Grippers bolt to the end of a robot's wrist through this part. Its front must follow ISO 9409-1-125-6-M10: six M10 threads on a 125 mm circle, an 80 mm pilot and a 10 mm pin hole. It sits on a reducer's output, 120 mm across, which has twelve M8 threads on a 100 mm circle and an open, greased 30 mm bore. That output stands 5 mm proud of a fixed ring 168 mm wide; the tool face lies 17 mm in front of the output. The tool weighs 180 kg and tilts the joint with 540 Nm, and peak drive torque is 1,900 Nm. No grease may reach the tool. We need 100 a year.

In 20 mm of thickness the disc has to join two bolt patterns and close the reducer. It is turned from 42CrMo4, 160 mm across, with the holes of its face made in one set-up on the mill, then blackened.

A socket 3 mm deep centres it on the output and leaves 2 mm of running gap to the fixed ring. The middle stays closed: a 6.7 mm web lies between the 8 mm deep pilot and a recess for an O-ring of 54 × 3 mm, which seals the greased bore.

Twelve M8 screws of class 12.9 go in from the front, their heads sunk 9 mm so that tools lie flat. At 27 kN each, friction carries 12 × 27 × 0.12 × 0.05 = 1.94 kNm, just above the 1.9 kNm peak. The tilt adds only 4 × 540 / (12 × 0.1) = 1.8 kN to the worst screw. The M10 threads are blind, 11 mm deep. An 8 mm hole in the rim takes a zeroing gauge.

The part in CadQuery (millimetres):

```python
"""Tool flange. z = 0 is its rear rim, 3 mm behind the face of the reducer's output; the tool face is at z = 20."""

import cadquery as cq

ZERO_D = 8
T_GEAR_OUTPUT, T_GEAR_OUTPUT_RING = 120, (100, 12, 8)
PITCH = {3: 0.5, 4: 0.7, 5: 0.8, 6: 1, 8: 1.25, 10: 1.5, 12: 1.75, 16: 2, 20: 2.5}
CLEAR = {3: 3.4, 4: 4.5, 5: 5.5, 6: 6.6, 8: 9, 10: 11, 12: 13.5, 16: 17.5, 20: 22}
LEAD_IN = 0.5
PILOT_PLAY = 0.02


def spun(corners):
    """Corners (radius, height) revolved about Z."""
    return cq.Workplane("XZ").polyline(corners).close().revolve(360, (0, 0), (0, 1))


def tapped(d, depth):
    """A blind tapped hole, down from z = 0."""
    r, pitch = d / 2, PITCH[d]
    core, floor = r - pitch / 2, -depth - 2 * pitch
    return spun([(0, floor - 0.36 * core), (core, floor), (core, -depth), (r, -depth), (r, 1), (0, 1)])


def reamed(d, depth):
    """A blind reamed hole, down from z = 0."""
    r = d / 2
    return spun([(0, -depth - 1 - 0.6 * r), (r - 0.1, -depth - 1), (r - 0.1, -depth - 0.5), (r, -depth - 0.5), (r, 1), (0, 1)])


HUB_SEAL_DEPTH = 2.3
FLANGE_O_RING, FLANGE_SOCKET = (54, 3), 3  # it lies against the reducer's output, squeezed 23%; with the web over it, it closes the greased bore

# ISO 9409-1-125-6-M10
rear, rim, height = 148 / 2, 160 / 2, 20
socket = (T_GEAR_OUTPUT + PILOT_PLAY) / 2
seal = FLANGE_O_RING[0] / 2 + FLANGE_O_RING[1]
seal_top = FLANGE_SOCKET + HUB_SEAL_DEPTH
pilot, pilot_floor = 80 / 2, height - 8

flange = spun([
    # outside
    (rear - LEAD_IN, 0), (rear, LEAD_IN), (rear, 7),
    (rim - LEAD_IN, 7), (rim, 7 + LEAD_IN), (rim, height - LEAD_IN), (rim - LEAD_IN, height),
    # bore for the tool's pilot, down to the web
    (pilot + LEAD_IN, height), (pilot, height - LEAD_IN), (pilot, pilot_floor), (0, pilot_floor),
    # O-ring seat and socket for the reducer's output
    (0, seal_top), (seal, seal_top), (seal, FLANGE_SOCKET + LEAD_IN), (seal + LEAD_IN, FLANGE_SOCKET),
    (socket, FLANGE_SOCKET), (socket, LEAD_IN), (socket + LEAD_IN, 0),
])

tool_face = cq.Workplane("XY", origin=(0, 0, height))

# reducer
circle, count, bolt = T_GEAR_OUTPUT_RING
flange = (
    flange.copyWorkplane(tool_face)
    .polarArray(circle / 2, 180 / count, 360, count)
    .cboreHole(CLEAR[bolt], 14, 9)
)

# tool
thread = tapped(10, 11).val()
flange = flange.cut(tool_face.polarArray(125 / 2, 0, 360, 6).eachpoint(lambda loc: thread.moved(loc), True))

# dowel
flange = flange.cut(reamed(10, 10).translate((125 / 2, 0, height)).rotate((0, 0, 0), (0, 0, 1), 30))

# zero
flange = flange.cut(reamed(ZERO_D, 6).rotate((0, 0, 0), (0, 1, 0), -90).translate((-rim, 0, 13.5)))

result = flange
```
